A pipe crawler has a lamp at each end of its camera carrier. Each needs a clear front that keeps water out.

Sizes run from the carrier's centreline (x) and from a step in it (y).
- Seat: flat, x to 31 mm each side, y from 0 to 36.5, with outer corners of 10 mm radius. The step is 7 mm high, and the front should not stand above it.
- Light: two 11 mm lenses at x = 9 and -9, y = 19, just below the seat.
- Seal: a rubber gasket, 1.5 mm thick, in a recess 1.2 mm deep and 2.3 mm wide around the lamp's pocket. The pocket has x to 17.3 mm each side and y from 9.4 to 28.6, with a notch 14.6 mm wide in its middle down to y = 4.9.
- Threads: four M3, at x = 24 and -24, y = 6.5 and 29. Cap screws, with heads 5.5 mm wide and 3 mm high, come with steel sleeves 4.5 mm outside and 4 mm long.
- 10 m of water, with grit and knocks.
- 120 a year.

Acrylic is clear and easily milled, but it cracks under a tight screw. The steel sleeves therefore take the screws' force. Each hole is 4.6 mm wide with a 6 mm counterbore, which leaves 3.95 mm of acrylic under the head, 0.05 mm less than the sleeve's length. The head holds the window down on the gasket, yet cannot crush it.

The 4 mm sleeve and the 3 mm head add up to the 7 mm thickness, so the heads end flush with the front, and the front with the step. Over a pocket of some 20 mm span, 10 m of water stresses such a plate by less than 1 MPa.

The outline stays 0.3 mm off the step and 0.5 mm inside the carrier's other edges. A 0.8 mm chamfer takes the sharp edge off the front. At 120 a year, milling from cast sheet needs no mould.

The model, in OpenSCAD:

```openscad
// Lamp window. Here y runs from the carrier's centre, so the step is at y = 55; the seat is at z = -15, and the front faces +z.

$fn = 96;

BLOCK_HALF = 31;
CARRIER_HALF = 91.5;
CARRIER_R = 10;
LAMP_FACE = -15;
SHOULDER = 55;
WINDOW = 7;
WINDOW_SCREWS = [for (s = [1, -1], y = [61.5, 84]) [s * 24, y]];
WINDOW_SLEEVE = [4.5, 3.2, 4];  // takes the screw's force past the acrylic
CHAMFER = 0.8;
eps = 0.01;

// A round corner post, chamfered at the top.
module post(r) {
    cylinder(r = r, h = WINDOW - CHAMFER);
    translate([0, 0, WINDOW - CHAMFER])
        cylinder(r1 = r, r2 = r - CHAMFER, h = CHAMFER);
}

module plate() {
    half = BLOCK_HALF - 0.5;
    low = SHOULDER + 0.3;
    high = CARRIER_HALF - 0.5;
    low_r = 7;
    high_r = CARRIER_R - 0.5;

    hull()
        for (s = [1, -1]) {
            translate([s * (half - low_r), low + low_r, 0]) post(low_r);
            translate([s * (half - high_r), high - high_r, 0]) post(high_r);
        }
}

// A through hole for the sleeve, with a counterbore from the front.
module screw_hole() {
    seat = WINDOW_SLEEVE[2] - 0.05;

    translate([0, 0, -eps])
        cylinder(d = WINDOW_SLEEVE[0] + 0.1, h = WINDOW + 2 * eps);
    translate([0, 0, seat])
        cylinder(d = 6, h = WINDOW - seat + eps);
}

translate([0, 0, LAMP_FACE])
    difference() {
        plate();
        for (p = WINDOW_SCREWS)
            translate(p) screw_hole();
    }
```
